- Hand lever that turns a lawn edger's front wheel shaft and holds it by a pawl. The user flexes it outward to free the pawl, with no more than 50 N.
- Datum: shaft axis. The shaft is 16 mm with a flat 5.5 mm from the axis.
- The foot is clamped between two 33 mm discs. The inner one has three lugs, 6 mm wide and 1 mm high, from 12 mm radius outward, 60 degrees apart and centred straight down.
- The pawl's 5 mm shank passes through 48 mm above the axis and must lift at least 2.1 mm.
- The pawl passes 350 N sideways, 17 N m at the shaft.
- Load turns the shaft 2 degrees in its flatted hole; the wheel must then stand true.
- A soft tip presses onto the upper end, from 111 to 131 mm up.
- Outdoors; 30,000 a year.

One leaf spring does the work of a lever, a hinge and a return spring. It is 1.2 mm C45, stamped and formed soft, hardened to 46 HRC and zinc flake coated.

Above the clamped foot the blade is 24 mm wide, then 22 mm. Sideways it is stiff: 350 N acting 31.5 mm above the clamping discs gives 11 N m on 115 mm³, or 96 MPa. Outward it bends easily. I estimate 35 N at the tip to free the pawl, to be tested.

The foot has a flatted hole and three slots for the lugs, so that the torque needn't rest on the thin edge of the hole alone. The slots have 0.15 mm of play a side. If they were centred on the lugs, and the hole fitted the shaft just as the inner disc's does, that edge would take the torque first: the lugs would touch only after another 0.5 degrees, when the edge had yielded by 0.05 mm. So the slots are turned 0.5 degrees the same way as the hole, which leaves only 0.01 mm before the lugs touch. The flat of the hole lies 0.1 mm farther from the axis than the inner disc's, so that the shaft would have to turn about 1 degree more to meet it. The lugs thus bear first. The hole is turned by 2 degrees, as the inner disc's is to cancel the backlash. At 92 mm the lever bends outward 22 degrees to give the fingers room. Small barbs at the upper end bite into the soft tip.

The model, in OpenSCAD:

```openscad
/* Height lever. */

$fn = 96;
eps = 0.01;

SHAFT_D = 16;
SHAFT_FLAT = 5.5;
// a side, in the holes that its flat drives, and their backlash in degrees
SHAFT_PLAY = 0.1;
SHAFT_LEAD = 2;
NOTCH_T = 2;
NOTCH_R = 49;
HEIGHT_T = 1.2;
PAWL_R = NOTCH_R - NOTCH_T / 2;
PAWL_SHANK = 5;
HEIGHT_W = 22;
HEIGHT_KNEE = 92;
HEIGHT_TOP = 42;
TIP_SLOT = 21;
HEIGHT_LEAN = 22;
LUGS = [210, 270, 330];
LUG_R = 12;
LUG_W = 6;
// degrees that the slots turn, and extra room at the hole's flat: the lugs bear before its thin edge
LUG_LEAD = 0.5;
FLAT_GAP = 0.1;

function polar(r, angle, origin = [0, 0]) = origin + r * [cos(angle), sin(angle)];

// The arc that rounds corner p = [x, y, radius] between its neighbours a and b.
function corner(a, p, b) =
    let (
        r = p.z,
        from = atan2(p.y - a.y, p.x - a.x),
        to = atan2(b.y - p.y, b.x - p.x),
        turn = (to - from + 540) % 360 - 180,
        side = sign(turn),
        start = polar(-r * tan(abs(turn) / 2), from, [p.x, p.y]),
        centre = polar(r, from + 90 * side, start),
        n = ceil(abs(turn) / 360 * $fn)
    )
    r == 0
        ? [[p.x, p.y]]
        : [for (i = [0:n]) polar(r, from - 90 * side + turn * i / n, centre)];

function rounded(points) =
    let (n = len(points))
    [for (i = [0:n - 1]) each corner(points[(i + n - 1) % n], points[i], points[(i + 1) % n])];

TIP = polar(HEIGHT_TOP - TIP_SLOT, HEIGHT_LEAN, [HEIGHT_KNEE, HEIGHT_T / 2]);  // on the height lever, [y, z]

// The section of the cross shaft: a circle with one flat toward +y.
module flatted(d, flat) {
    difference() {
        circle(d = d);
        translate([-d / 2, flat]) square(d);
    }
}

// A hole on the cross shaft. It leads like the inner disc's, whose lead lets the wheel stand true once the weight has taken up the backlash.
module shaft_hole(play = SHAFT_PLAY) {
    translate([0, SHAFT_PLAY, -eps])
        rotate(-SHAFT_LEAD)
            linear_extrude(HEIGHT_T + 2 * eps)
                flatted(SHAFT_D + 2 * play, SHAFT_FLAT + play + FLAT_GAP);
}

// Where the inner disc's lugs enter the rim of the lever's foot.
module lugs(play) {
    translate([0, 0, -eps])
        linear_extrude(HEIGHT_T + 2 * eps)
            for (angle = LUGS)
                rotate(angle)
                    translate([LUG_R + 5, 0])
                        offset(r = 0.8) offset(delta = -0.8)
                            square([10 + 2 * play, LUG_W + 2 * play], center = true);
}

t = HEIGHT_T;
w = HEIGHT_W / 2;
// x, y, fillet radius
edge = [[16, -16, 14], [16, 4, 20], [12, 18, 20], [12, 58, 20], [w, 68, 20], [w, 150, 0]];
outline = rounded(concat(
    edge,
    [for (i = [len(edge) - 1:-1:0]) [-edge[i].x, edge[i].y, edge[i].z]]
));

module blank() {
    linear_extrude(80, center = true) polygon(outline);
}

r = 8;  // inside radius of the bend
bend = [HEIGHT_KNEE - (r + t / 2) * tan(HEIGHT_LEAN / 2), t + r];
bend_steps = 8;
top = polar(HEIGHT_TOP, HEIGHT_LEAN, [HEIGHT_KNEE, t / 2]);

// the bent sheet, seen from the side
module sheet() {
    rotate([90, 0, 90])
        linear_extrude(40, center = true)
            polygon(concat(
                [[-20, 0]],
                [for (i = [0:bend_steps]) polar(r + t, HEIGHT_LEAN * i / bend_steps - 90, bend)],
                [polar(t / 2, HEIGHT_LEAN - 90, top), polar(t / 2, HEIGHT_LEAN + 90, top)],
                [for (i = [bend_steps:-1:0]) polar(r, HEIGHT_LEAN * i / bend_steps - 90, bend)],
                [[-20, t]]
            ));
}

// barbs for the tip, thicker than the sheet that they are cut from
module barbs() {
    translate([0, TIP.x, TIP.y])
        rotate([HEIGHT_LEAN, 0, 0])
            linear_extrude(2 * t, center = true)
                polygon([[-w - 0.8, 8], [w + 0.8, 8], [w, 14], [-w, 14]]);
}

module lever() {
    intersection() {
        sheet();
        union() {
            blank();
            barbs();
        }
    }
}

module pawl_hole() {
    translate([0, PAWL_R, -eps])
        cylinder(r = PAWL_SHANK / 2 + 0.05, h = t + 2 * eps);
}

module slots() {
    rotate(-LUG_LEAD) lugs(0.15);
}

difference() {
    lever();
    shaft_hole();
    slots();
    pawl_hole();
}
```
